Lower half of a brake fluid tank on a master cylinder. x runs to the car's left, y rearward from the cylinder's front end, z up from its bore axis.

- Feeds two circuits through rubber rings at y = 56 and 98, x = 0. Each ring seals on a 13 mm tube from z = 25 to 35, where its top lies.
- A fixed pin along x at y = 74, z = 19 resists 140 N of lift. It is 7 mm thick from x = −18.5 to −12, and 4 mm at its other end, to x = 22. The lug between is 26 mm wide.
- Meets the upper half at z = 97.5, walls spanning x −39 to 35.5, y −21 to 126.
- A 6 mm line rises from y = 11.5, tilted 37° right; keep 4 mm clear.
- 15 ml stays for either circuit if the other leaks.
- Level readable outside; lower mark at z = 77.5.
- A strainer 35 mm wide hangs inside at x = 0, y = 42, down to z = 58.5. A float in it closes the warning switch at the lower mark.
- The brake booster, bolted on at y = 131, needs room under the tank's left rear corner.
- Clutch hose, 7 mm bore, on the left; sealed where unused.
- DOT 4; 2 bar bleeding; 300,000 yearly.

The level must show through the wall, so the shell is injection moulded in natural PP, 2.2 mm thick with 1° of draft. It is hot-plate welded to the upper half: a flange stands round the joint, and the walls and cross walls are moulded 1.5 mm taller than drawn, as melt stock. The model shows the shell after welding, with its flash, and with the clutch spigot pinched shut.

Two 13 mm nozzles under flat collars enter the rings. Two ears straddle the lug, with holes of 4.2 and 7.2 mm for the pin's two ends. Cheeks thicken them to 2.9 mm at the holes, so 70 N on the thin end bears with 70/(4 × 2.9) = 6 MPa.

Cross walls stiffen the tank. The one at y = 77 has its sill at z = 68, 12 mm above the floor, and keeps about 48 ml in the smaller room, with its part of the sump. A scoop of 8 mm radius leaves 5 mm round the brake line.

The clutch spigot leaves at z = 81, above the lower mark, so a hose leak cannot empty the brakes. It is moulded open and pinched shut hot when not needed.

The model, in FreeCAD:

```python
"""Lower shell, drawn after welding, with its flash and a shut clutch spigot; the mould needs 1.5 mm more height on walls and partitions, and no flash. The clutch spigot is moulded open; for cars with an automatic gearbox its tip is pinched shut hot, after the tank's leak test."""

import FreeCAD as App
import Part
from FreeCAD import Vector
from math import atan2, cos, radians, sin, tan

XZ = App.Rotation(Vector(1, 0, 0), 90)  # drawn along x and z, facing -y
YZ = App.Rotation(Vector(1, 1, 1), 120)  # drawn along y and z, facing +x

DRAFT = 2
INLET_Y = (56, 98)
OUTLET_Y = 11.5
OUTLET_LEAN = 37
OUTLET_FACE = 35
WALL, TANK_DRAFT, RIB_DRAFT, TANK_EDGE = 2.2, 1, 0.6, 5
COLLAR_Z = 35
SUMP_Z = 38.5
TANK_Z = 53.5
SEAM_Z = 97.5
PLAN = ((35.5, 20, 9), (35.5, 103.5, 8), (14, 126, 15), (-39, 126, 12), (-39, 0, 10), (-28, -21, 7), (4, -14, 7), (4, 6, 6))  # x, y, radius
SIDE_X = PLAN[0][0]
RELIEF, RELIEF_Y = ((0, 48), (-6, 59.5), (-15, 60), (-45, 94), (-60, 94), (-60, 48)), -1  # x, z: the step under the tank's nose
LINE_ROOM_D = 16  # a scoop keeps the tank 5 clear of the front brake line
CORNER_CUT = App.Placement(
    Vector(35, 84, TANK_Z), App.Rotation(Vector(1, -2, 0), Vector(), Vector(-2, -1, 1.2), "ZXY")
)  # room for the booster
SEAM_W = 2
SEAM_T = 1.2
LOWER_RIB, UPPER_RIB, FLASH_W = 0.6, 0.9, 1.5  # each wall stands past its flange as a weld rib, and the flash is trapped between the flanges
SUMP_D, SUMP_TAIL_D, COLLAR_D, DISH_D, DISH_DEPTH = 38, 30, 29, 40, 3
NOZZLE_D = 13
NOZZLE_BORE = 9
NOZZLE_L = 13
PARTITION_T, SILL_Z = 1.5, 68  # the sill between the two reserves is lower than the float, so a leak in either closes the switch
PARTITIONS = ((20, -6, 50, TANK_Z), (60, -14, 14, SUMP_Z), (77, -4, 4, SILL_Z), (108, -9, 9, SUMP_Z))  # y, the slot's sides and its foot
PIN_Y = 74
PIN_Z = 19
PIN_D = 4
PIN_HEAD_D = 7
EAR_X, EAR_T, EAR_W, EAR_TIP, EAR_RIB, SLOT_L, SLOT_W = 16.3, 3.6, 12.5, 9, 12, 11, 6
EAR_WAIST, EAR_WAIST_Z = 8.5, (24, 37)
EAR_BORES = ((0, PIN_D + 0.2), (180, PIN_HEAD_D + 0.2))  # one ear rides on the pin's tip
CHEEK_T, CHEEK_W, CHEEK_TIP = 1.1, 10, 14  # on the inside of each ear, where the pin bears
SPIGOT_Y, SPIGOT_Z, SPIGOT_D, SPIGOT_BORE = 94, 81, 7.5, (4, 4.9)
CHANNEL_Y = (SPIGOT_Y - 8, SPIGOT_Y + 6)
BARB_X, BARB_D, TIP_X, TIP_D, TIP_L, TIP_TAB, TIP_TAB_T = 59, 9.5, 70, 7, 13, (9.5, 8), 1.8
MIN_Z = 77.5
MARK_X = -18
MARK_BAR = (10, 1.4)
MARK_POINTER = 3.5
MARK_DEPTH = 0.8
NECK_Y = 42
LEAN = radians(OUTLET_LEAN)
FRONT_PORT = App.Placement(
    Vector(-OUTLET_FACE * sin(LEAN), OUTLET_Y, OUTLET_FACE * cos(LEAN)),
    App.Rotation(Vector(-cos(LEAN), 0, -sin(LEAN)), Vector(), Vector(-sin(LEAN), 0, cos(LEAN)), "ZXY"),
)


def outline(corners, inset=0, origin=Vector(), axes=App.Rotation()):
    """A closed wire through corners (u, v); a third number rounds that corner. An inset shrinks an anticlockwise wire."""
    place = App.Placement(origin, axes)
    points = [Vector(c[0], c[1], 0) for c in corners]
    ways = [(b - a).normalize() for a, b in zip(points, points[1:] + points[:1])]
    stops = []
    for i, corner in enumerate(corners):
        before, after = ways[i - 1], ways[i]
        both = before + after
        point = points[i] + Vector(-both.y, both.x, 0) * (inset / (1 + before.dot(after)))
        stop = [point]
        if len(corner) == 3:
            turn = atan2(before.cross(after).z, before.dot(after))
            radius = corner[2] - (inset if turn > 0 else -inset)
            run = radius * tan(abs(turn) / 2)
            middle = point + (after - before).normalize() * (radius / cos(turn / 2) - radius)
            stop = [point - before * run, middle, point + after * run]
        stops.append([place.multVec(p) for p in stop])

    edges = []
    for stop, following in zip(stops, stops[1:] + stops[:1]):
        if len(stop) == 3:
            edges.append(Part.Arc(*stop).toShape())
        edges.append(Part.LineSegment(stop[-1], following[0]).toShape())
    return Part.Wire(edges)


def oblong(x, y, length, width):
    """The corners of a rectangle centred on x, y."""
    l, w = length / 2, width / 2
    return (x - l, y - w), (x + l, y - w), (x + l, y + w), (x - l, y + w)


def drafted(corners, low, high):
    """A solid with drafted sides. Each end is given by its z and its inset."""
    ends = [outline(corners, inset, Vector(0, 0, z)) for z, inset in (low, high)]
    return Part.makeLoft(ends, True, True)


def round_end(part, way, radius):
    """Rounds the edges of the face that lies furthest along way."""
    end = max(part.Faces, key=lambda f: f.CenterOfMass.dot(way))
    return part.makeFillet(radius, end.Edges)


def tank_plan(inset=0, z=SEAM_Z):
    """The tank's outline as a face, in the plane of the weld unless z says otherwise."""
    return Part.Face(outline(PLAN, inset, Vector(0, 0, z)))


def tub(inset):
    """The outside of the lower shell or, inset by the wall, the room in it."""
    down = Vector(0, 0, -1)
    relief_axes = App.Rotation(Vector(1, 0, 0), 90 + DRAFT)
    relief = Part.Face(
        outline([(x, z, 4) for x, z in RELIEF], -inset, Vector(0, RELIEF_Y + inset, 0), relief_axes)
    ).extrude(relief_axes.multVec(Vector(0, 0, 30)))
    relief = round_end(relief, Vector(0, 1, 0), 3 + inset)

    floor_z = TANK_Z + inset
    part = drafted(PLAN, (floor_z, inset + (SEAM_Z - floor_z) * tan(radians(TANK_DRAFT))), (SEAM_Z, inset))
    part = round_end(part, down, TANK_EDGE - inset)
    corner = Part.makeBox(200, 200, 100)
    corner.Placement = CORNER_CUT * App.Placement(Vector(-100, -100, inset - 100), App.Rotation())
    part = round_end(part.cut(corner), CORNER_CUT.Rotation.multVec(down), 4 - inset)

    # The relief's rim runs on both skins
    skins = part.Shells + relief.Shells

    def on_rim(edge):
        middle = Part.Vertex(edge.valueAt((edge.FirstParameter + edge.LastParameter) / 2))
        return all(middle.distToShape(skin)[0] < 0.01 for skin in skins)

    part = part.cut(relief)
    part = part.makeFillet(2.5 - inset, [e for e in part.Edges if on_rim(e)])

    w, tail = SUMP_D / 2, SUMP_TAIL_D / 2
    sump_plan = ((w, INLET_Y[0] - w, w - 1), (w, PIN_Y + 10, w), (tail - 4, INLET_Y[1] + tail, tail - 3),
                 (4 - tail, INLET_Y[1] + tail, tail - 3), (-w, PIN_Y + 10, w), (-w, INLET_Y[0] - w, w - 1))
    slope = tan(radians(DRAFT))
    sump = drafted(sump_plan, (SUMP_Z + inset, inset - inset * slope), (floor_z, inset - (floor_z - SUMP_Z) * slope))
    part = part.fuse(round_end(sump, down, 3 - inset))
    floor = min(part.Faces, key=lambda f: abs(f.CenterOfMass.z - floor_z))
    mouth = [wire for wire in floor.Wires if not wire.isSame(floor.OuterWire)][0]
    part = part.makeFillet(TANK_EDGE + inset, mouth.Edges)

    # The floor is dished under the strainer
    r, z = DISH_D / 2 - inset, TANK_Z - DISH_DEPTH + inset
    dish = Part.Face(
        outline(((0, z), (r, z, 2.8 - inset), (r + 1, z + 4), (0, z + 4)), origin=Vector(0, NECK_Y, 0), axes=YZ)
    ).revolve(Vector(0, NECK_Y, 0), Vector(0, 0, 1), 360)
    part = part.fuse(dish)

    # A channel leads down to the clutch spigot
    y0, y1, z = CHANNEL_Y[0] + inset, CHANNEL_Y[1] - inset, SPIGOT_Z - 5 + inset
    x, slope = SIDE_X + SEAM_W - inset, tan(radians(RIB_DRAFT))
    channel = Part.Face(outline(
        ((y0, SEAM_Z), (y0 + 2, z, 3 - inset), (y1 - 0.5, z, 3 - inset), (y1, SEAM_Z)),
        origin=Vector(x - SEAM_W - 1, 0, 0), axes=YZ,
    )).extrude(Vector(SEAM_W + 2, 0, 0))
    side = Part.Face(outline(
        ((x - 10, z - 1), (x - (SEAM_Z - z + 1) * slope, z - 1), (x + slope, SEAM_Z + 1), (x - 10, SEAM_Z + 1)),
        origin=Vector(0, CHANNEL_Y[1] + 1, 0), axes=XZ,
    )).extrude(Vector(0, -20, 0))
    part = part.fuse(channel.common(side))

    line_room = Part.makeCylinder(LINE_ROOM_D / 2 + inset, SEAM_Z)
    line_room.Placement = FRONT_PORT
    return part.cut(line_room)


def level_mark(z):
    """A bar and a pointer, engraved in the tank's front wall."""
    (x0, y0, _), (x1, y1, _) = PLAN[5:7]
    along = Vector(x1 - x0, y1 - y0, 0).normalize()
    wall = App.Placement(
        Vector(x0, y0, SEAM_Z) + along * (MARK_X - x0),
        App.Rotation(along, Vector(), Vector(along.y, -along.x, -tan(radians(TANK_DRAFT))), "ZXY"),
    )
    w, h, p = MARK_BAR[0] / 2, MARK_BAR[1] / 2, MARK_POINTER
    mark = outline(
        ((-w, h), (-w, -h), (-h, -h), (-p, -p), (p, -p), (h, -h), (w, -h), (w, h)),
        origin=wall.multVec(Vector(0, z - SEAM_Z, -MARK_DEPTH)), axes=wall.Rotation,
    )
    return Part.Face(mark).extrude(Vector(0, -MARK_DEPTH - 1, 0))


def ear_cuts(turn, bore, beyond=1):
    """The pin's hole in an ear, the slot sunk round it, and the waist above them."""
    (z0, z1), w, inside = EAR_WAIST_Z, EAR_WAIST / 2, EAR_X - EAR_T / 2 - 1.5 * CHEEK_T
    depth = EAR_X + EAR_T / 2 + beyond - inside
    r, low = SLOT_W / 2, PIN_Z + SLOT_W - SLOT_L
    slot = Part.Face(Part.Wire([
        Part.LineSegment(Vector(EAR_X, r, low), Vector(EAR_X, r, PIN_Z)).toShape(),
        Part.Arc(Vector(EAR_X, r, PIN_Z), Vector(EAR_X, 0, PIN_Z + r), Vector(EAR_X, -r, PIN_Z)).toShape(),
        Part.LineSegment(Vector(EAR_X, -r, PIN_Z), Vector(EAR_X, -r, low)).toShape(),
        Part.Arc(Vector(EAR_X, -r, low), Vector(EAR_X, 0, low - r), Vector(EAR_X, r, low)).toShape(),
    ])).extrude(Vector(EAR_T / 2 + beyond, 0, 0))
    waist = Part.Face(outline(
        ((w + 3, z0), (w + 3, z1), (w, z1 - 2, 2), (w, z0 + 4, 3)), origin=Vector(inside, 0, 0), axes=YZ
    )).extrude(Vector(depth, 0, 0))
    hole = Part.makeCylinder(bore / 2, depth, Vector(inside, 0, PIN_Z), Vector(1, 0, 0))
    cuts = slot.multiFuse([hole, waist, waist.mirror(Vector(0, 0, 0), Vector(0, 1, 0))])
    return cuts.rotated(Vector(0, 0, 0), Vector(0, 0, 1), turn).translated(Vector(0, PIN_Y, 0))


def partitions():
    """The cross walls below the weld. Each has a slot for fluid and air."""
    depth = SEAM_Z - SUMP_Z
    half, root = PARTITION_T / 2, PARTITION_T / 2 + depth * tan(radians(RIB_DRAFT))
    walls = []
    for y, x0, x1, sill in PARTITIONS:
        wedge = Part.Face(outline(
            ((y - half, SEAM_Z), (y + half, SEAM_Z), (y + root, SUMP_Z), (y - root, SUMP_Z)),
            origin=Vector(-2 * SIDE_X, 0, 0), axes=YZ,
        )).extrude(Vector(4 * SIDE_X, 0, 0))
        slot = Part.Face(outline(
            ((x1 + 1, SEAM_Z), (x1, sill), (x0, sill), (x0 - 1, SEAM_Z)),
            origin=Vector(0, y + WALL, 0), axes=XZ,
        )).extrude(Vector(0, -2 * WALL, 0))
        walls.append(wedge.cut(slot))
    return Part.makeCompound(walls)


def lower_flash():
    """The flash beside the walls and partitions, level with the weld rib."""
    gap = WALL + FLASH_W
    seam, down = Vector(0, 0, SEAM_Z), Vector(0, 0, -LOWER_RIB)
    room = tank_plan(gap).extrude(down)
    x, y0, y1 = SIDE_X - gap, CHANNEL_Y[0] + gap, CHANNEL_Y[1] - gap
    channel = Part.Face(outline((
        (x - 1, y0 - 2.5), (x, y0 - 2.5), (x, y0, FLASH_W), (x + SEAM_W, y0),
        (x + SEAM_W, y1), (x, y1, FLASH_W), (x, y1 + 2.5), (x - 1, y1 + 2.5),
    ), origin=seam)).extrude(down)
    room = room.fuse(channel)
    half = PARTITION_T / 2 + FLASH_W
    for y, x0, x1, _ in PARTITIONS:
        for end, far in ((x0 - 1 + FLASH_W, -2 * SIDE_X), (x1 + 1 - FLASH_W, 2 * SIDE_X)):
            rib = Part.Face(outline(
                ((far, y - half), (end, y - half, FLASH_W), (end, y + half, FLASH_W), (far, y + half)), origin=seam
            )).extrude(down)
            room = room.cut(rib)
    return tank_plan(-FLASH_W).extrude(down).cut(room)


# Ears
slope = tan(radians(RIB_DRAFT))
ear_top = SUMP_Z + 3
tip_in, top_out = (PIN_Z - EAR_TIP) * slope, (ear_top - PIN_Z) * slope
ears = drafted(oblong(EAR_X, PIN_Y, EAR_T, EAR_W), (EAR_TIP, tip_in), (ear_top, -top_out))
ears = ears.makeFillet(4.5, [e for e in ears.Edges if e.BoundBox.XLength > 1 and e.BoundBox.ZMax < EAR_TIP + 1])
ears = ears.makeFillet(0.8, [e for e in ears.Edges if e.BoundBox.XLength < 1 and e.BoundBox.ZMin < ear_top - 1])
cheek_h = SUMP_Z + 1 - CHEEK_TIP
cheek = drafted(
    oblong(EAR_X - EAR_T / 2, PIN_Y, 2 * CHEEK_T, CHEEK_W),
    (CHEEK_TIP, 0), (CHEEK_TIP + cheek_h, -cheek_h * slope),
)
# The rib is turned so that its seam is buried in the ear
rib_foot = Vector(EAR_X + EAR_T / 2, PIN_Y, ear_top - EAR_RIB)
rib = Part.makeCone(0.9, 1.2, EAR_RIB, rib_foot).rotated(rib_foot, Vector(0, 0, 1), 180)
ears = ears.fuse(cheek).fuse(rib)
ears = ears.fuse(ears.mirror(Vector(0, 0, 0), Vector(1, 0, 0)))
for ear in EAR_BORES:
    ears = ears.cut(ear_cuts(*ear))

# Shell
shell = tub(0).fuse(tank_plan(-SEAM_W, SEAM_Z - LOWER_RIB).extrude(Vector(0, 0, -SEAM_T)))
for y in INLET_Y:
    shell = shell.fuse(Part.makeCone(COLLAR_D / 2 - 0.2, COLLAR_D / 2, 5, Vector(0, y, COLLAR_Z)))
    shell = shell.fuse(
        Part.makeCone(NOZZLE_D / 2 - 0.15, NOZZLE_D / 2, NOZZLE_L, Vector(0, y, COLLAR_Z - NOZZLE_L))
    )
shell = shell.makeChamfer(0.7, [e for e in shell.Edges if e.BoundBox.ZMax < COLLAR_Z - NOZZLE_L + 0.1])
shell = shell.fuse(ears)

# Clutch spigot, barbed for a 7 mm hose
end, flat = TIP_X + TIP_L, TIP_X + TIP_L - TIP_TAB[1]
spigot_axis = Vector(0, SPIGOT_Y, SPIGOT_Z)
spigot = Part.Face(outline((
    (SIDE_X, 0), (SIDE_X, SPIGOT_D / 2), (BARB_X, SPIGOT_D / 2), (BARB_X + 0.5, BARB_D / 2),
    (BARB_X + 5, BARB_D / 2 - 0.2, 10), (TIP_X, TIP_D / 2), (flat + 1.5, TIP_D / 2, 2.5), (flat + 1.5, 0),
), origin=spigot_axis)).revolve(spigot_axis, Vector(1, 0, 0), 360)
tab = Part.makeBox(
    TIP_TAB[1], TIP_TAB_T, TIP_TAB[0], Vector(flat, SPIGOT_Y - TIP_TAB_T / 2, SPIGOT_Z - TIP_TAB[0] / 2)
)
tab = tab.makeFillet(0.6, [e for e in tab.Edges if e.BoundBox.YLength > 1])
shell = shell.fuse(spigot).fuse(tab)

shell = shell.cut(tub(WALL).cut(partitions())).cut(level_mark(MIN_Z))
bore_l = flat - 0.5 - (SIDE_X - 1)
bore_r = SPIGOT_BORE[0] / 2
bore_tip_r = bore_r + (SPIGOT_BORE[1] - SPIGOT_BORE[0]) / 2 * bore_l / (end - SIDE_X + 1)
shell = shell.cut(
    Part.makeCone(bore_r, bore_tip_r, bore_l, Vector(SIDE_X - 1, SPIGOT_Y, SPIGOT_Z), Vector(1, 0, 0))
)
for y in INLET_Y:
    shell = shell.cut(
        Part.makeCone(COLLAR_D / 2 - WALL - 0.2, COLLAR_D / 2 - WALL, 5, Vector(0, y, COLLAR_Z + WALL))
    )
    shell = shell.cut(
        Part.makeCone(NOZZLE_BORE / 2 - 0.2, NOZZLE_BORE / 2, NOZZLE_L + WALL, Vector(0, y, COLLAR_Z - NOZZLE_L))
    )

# Walls and partitions are moulded with stock for the hot plate, which ends as flash on both sides of the weld
shell = shell.fuse(lower_flash())
# Here the weld runs out to the flange's edge, round the spigot's channel
channel_pad = Part.makeBox(
    SEAM_W + 1, CHANNEL_Y[1] - CHANNEL_Y[0], UPPER_RIB, Vector(SIDE_X - 1, CHANNEL_Y[0], SEAM_Z)
)
up = Vector(0, 0, UPPER_RIB)
upper_flash = tank_plan(-FLASH_W).extrude(up).cut(tank_plan().extrude(up)).cut(channel_pad)
shell = shell.fuse(upper_flash)

result = shell.removeSplitter()
Part.show(result)
```
